We need the front body of a servo motor. It carries the front bearing and is itself the magnet of the brake. Stations in mm run rearward from its joint with the stator housing.

- Housing: bore 79, 8 deep; four M5 × 55 on an 89 circle at 45°, 9 of thread behind the joint; 3 mm dowel at (44.5, 0), 3.5 proud.
- Gear-case opening 104, with 1 mm of shift; oil outside.
- Bearing 47 × 12, at −42 to −30; shaft 32 across behind it.
- Cover at −51.5: spigot 47, O-ring 71 × 2, three M4 on 89 at 30°, 150°, 270°.
- Armature, 78 × 36 bore, drawn over a 0.2 gap onto the pole face at 6.5.
- Coil 48.2 to 61 across, 22.5 long; lead tag to radius 36 at 285°.
- Three M4 on 70 at 105°, 225°, 345°, 7.7 deep; twelve springs 4.6 across, 18.2 long, on 69, at 20°, 40°, 80° and 100° after each.

Bearing load 2,540 N. 2,000 a year.

The part must lead flux, so it is mild steel, turned from thick-walled tube and nickel-plated against rust.

A groove from 48 to 62 across and 24 deep takes the coil. Inside it stands a 6 mm inner pole with 790 mm² of section; the 36 bore leaves 2 mm round the shaft. A pocket open to the pole face lets the coil drop in with its leads attached.

The springs are 18.2 long and reach across the 0.2 gap, so their holes are 18 deep. Only 1 mm of steel is left between these holes and the coil groove, the thinnest wall here.

The outside is 102, which gives the 1 mm of shift. The M5 heads sink into counterbores 5.5 deep, out of the cover's way. A groove round the spigot, 76.6 across, squeezes a 1.5 mm O-ring by 0.3 and stops oil at the joint. The bearing lies against a shoulder with a 42 bore, clear of its inner ring.

The part in build123d (millimetres):

```python
"""Nose."""

import math
from functools import cache
from build123d import *

SLIP = 0.04  # clearance of spigots and sliding seats, off the shaft
PITCH = {3: 0.5, 4: 0.7, 5: 0.8}  # ISO 261 coarse threads
CLEARANCE = {3: 3.4, 4: 4.5, 5: 5.5}  # ISO 273 medium holes
DOWEL_SET = 4.5
DOWEL_FREE = 3.2  # its hole in the piece that it clocks
NOSE_D, NOSE_L = 102, 51.5
SCREW_CIRCLE = 89
COVER_ANGLES = (30, 150, 270)
BOLT_ANGLES = (45, 135, 225, 315)
BOLT_BORE = 9
BOLT_SEAT = -46
NOSE_DOWEL = (SCREW_CIRCLE / 2, 0)
SPIGOT_D, SPIGOT_L = 79, 6.5
SPIGOT_GROOVE_D, SPIGOT_GROOVE_AT, SPIGOT_GROOVE_W = 76.6, 2.5, 2
SHOULDER_BORE, SHOULDER_END, NOSE_BORE = 42, -22, 36  # behind the front bearing, and in the brake's inner pole
COVER_RING, COVER_GROOVE_OD, COVER_GROOVE_DEEP = (71, 2), 76.4, 1.5  # O-ring in the nose's face, squeezed by a quarter
FRONT_BEARING, FRONT_BEARING_AT = (25, 47, 12, 32), -42  # 6005, both rings clamped
FRONT_BEARING_END = FRONT_BEARING_AT + FRONT_BEARING[2]
POLE_FACE = SPIGOT_L
INNER_POLE_OD, OUTER_POLE_ID, COIL_DEEP = 48, 62, 24
LEAD_ANGLE, LEAD_POCKET_W, LEAD_POCKET_END, LEAD_POCKET_R, LEAD_POCKET_DEEP = 285, 10, 37, 3.2, 8  # open to the pole face: the coil drops in with its leads on
SPRING_CIRCLE, SPRING_HOLE, SPRING_DEEP, SPRING_ANGLES = 69, 5, 18, (20, 40, 80, 100)  # the angles count on from each spacer
SPACER_CIRCLE = 70
SPACER_ANGLES = (105, 225, 345)
COVER_TAP = (4, 9, 11)
BRAKE_TAP = (4, 9, 11)


def polar(circle, angle):
    return circle / 2 * math.cos(math.radians(angle)), circle / 2 * math.sin(math.radians(angle))


def on_circle(circle, angles):
    return [polar(circle, a) for a in angles]


def contour(rows):
    """The (radius, station) corners of a closed turned outline, from rows of (diameter, station[, chamfer])."""
    points = [Vector(row[0] / 2, row[1]) for row in rows]
    corners = []
    for i, (row, point) in enumerate(zip(rows, points)):
        if len(row) == 3:
            corners += [point + (other - point).normalized() * row[2] for other in (points[i - 1], points[(i + 1) % len(rows)])]
        else:
            corners.append(point)
    return [(p.X, p.Y) for p in corners]


def half_section(rows):
    with BuildSketch() as section:
        Polygon(*contour(rows), align=None)
    return Plane.XZ * section.sketch.faces()[0]


def rounded_polygon(corners):
    with BuildSketch() as polygon:
        Polygon(*[c[:2] for c in corners], align=None)
        for x, y, radius in corners:
            if radius:
                fillet(polygon.vertices().sort_by_distance((x, y, 0))[0], radius)
    return polygon.sketch


def drill_point(d):
    return d / 2 / math.tan(math.radians(59))


def drilled(d, depth):
    """Section of a blind hole that goes up from z = 0."""
    return half_section([(0, 0), (d, 0), (d, depth), (0, depth + drill_point(d))])


def tapped(thread, depth, drill_depth):
    core = thread - PITCH[thread]
    return half_section([(0, 0), (thread, 0), (thread, depth), (core, depth), (core, drill_depth), (0, drill_depth + drill_point(core))])


def holes(section, spots, station, way=1):
    """Holes of one section at the spots, from that station rearward (1) or forward (-1)."""
    hole = Solid.revolve(section, 360, Axis.Z)
    return [Pos(x, y, station) * Rot(0 if way > 0 else 180, 0, 0) * hole for x, y in spots]


BOLT_SPOTS = on_circle(SCREW_CIRCLE, BOLT_ANGLES)
COVER_SPOTS = on_circle(SCREW_CIRCLE, COVER_ANGLES)
SPACER_SPOTS = on_circle(SPACER_CIRCLE, SPACER_ANGLES)
SPRING_SPOTS = on_circle(SPRING_CIRCLE, [spacer + angle for spacer in SPACER_ANGLES for angle in SPRING_ANGLES])
NOSE_OUTSIDE = [(NOSE_D, -NOSE_L, 0.6), (NOSE_D, 0, 0.3), (SPIGOT_D - SLIP, 0), (SPIGOT_D - SLIP, SPIGOT_L, 0.5)]
NOSE_INSIDE = [(NOSE_BORE, SPIGOT_L, 0.3), (NOSE_BORE, SHOULDER_END), (SHOULDER_BORE, SHOULDER_END), (SHOULDER_BORE, FRONT_BEARING_END),
               (FRONT_BEARING[1], FRONT_BEARING_END), (FRONT_BEARING[1], -NOSE_L, 0.6)]


def lead_pocket():
    """Along X, from the middle of the coil's groove outward."""
    start, side = (INNER_POLE_OD + OUTER_POLE_ID) / 4, LEAD_POCKET_W / 2
    return rounded_polygon([(start, -side, 0), (LEAD_POCKET_END, -side, LEAD_POCKET_R), (LEAD_POCKET_END, side, LEAD_POCKET_R), (start, side, 0)])


@cache
def make_nose():
    with BuildPart() as nose:
        revolve(half_section(NOSE_OUTSIDE + NOSE_INSIDE), Axis.Z)
        with BuildSketch(Plane.XY.offset(SPIGOT_GROOVE_AT)):
            Circle(SPIGOT_D / 2 + 1)
            Circle(SPIGOT_GROOVE_D / 2, mode=Mode.SUBTRACT)
        extrude(amount=SPIGOT_GROOVE_W, mode=Mode.SUBTRACT)
        with BuildSketch(Plane.XY.offset(-NOSE_L)):
            Circle(COVER_GROOVE_OD / 2)
            Circle(COVER_RING[0] / 2, mode=Mode.SUBTRACT)
        extrude(amount=COVER_GROOVE_DEEP, mode=Mode.SUBTRACT)
        counterbored = [(0, -NOSE_L), (BOLT_BORE, -NOSE_L), (BOLT_BORE, BOLT_SEAT), (CLEARANCE[5], BOLT_SEAT), (CLEARANCE[5], 0), (0, 0)]
        add(holes(half_section(counterbored), BOLT_SPOTS, 0), mode=Mode.SUBTRACT)
        # the brake's magnet: groove for the coil, pocket for its leads, holes for springs and screws
        pole_face = Plane.XY.offset(POLE_FACE)
        with BuildSketch(pole_face):
            Circle(OUTER_POLE_ID / 2)
            Circle(INNER_POLE_OD / 2, mode=Mode.SUBTRACT)
        extrude(amount=-COIL_DEEP, mode=Mode.SUBTRACT)
        with BuildSketch(pole_face):
            add(lead_pocket(), rotation=LEAD_ANGLE)
        extrude(amount=-LEAD_POCKET_DEEP, mode=Mode.SUBTRACT)
        with BuildSketch(pole_face), Locations(SPRING_SPOTS):
            Circle(SPRING_HOLE / 2)
        extrude(amount=-SPRING_DEEP, mode=Mode.SUBTRACT)
        add(holes(tapped(*BRAKE_TAP), SPACER_SPOTS, POLE_FACE, -1), mode=Mode.SUBTRACT)
        add(holes(tapped(*COVER_TAP), COVER_SPOTS, -NOSE_L), mode=Mode.SUBTRACT)
        add(holes(drilled(DOWEL_FREE, DOWEL_SET), [NOSE_DOWEL], 0, -1), mode=Mode.SUBTRACT)
    return nose.part


result = make_nose()
```
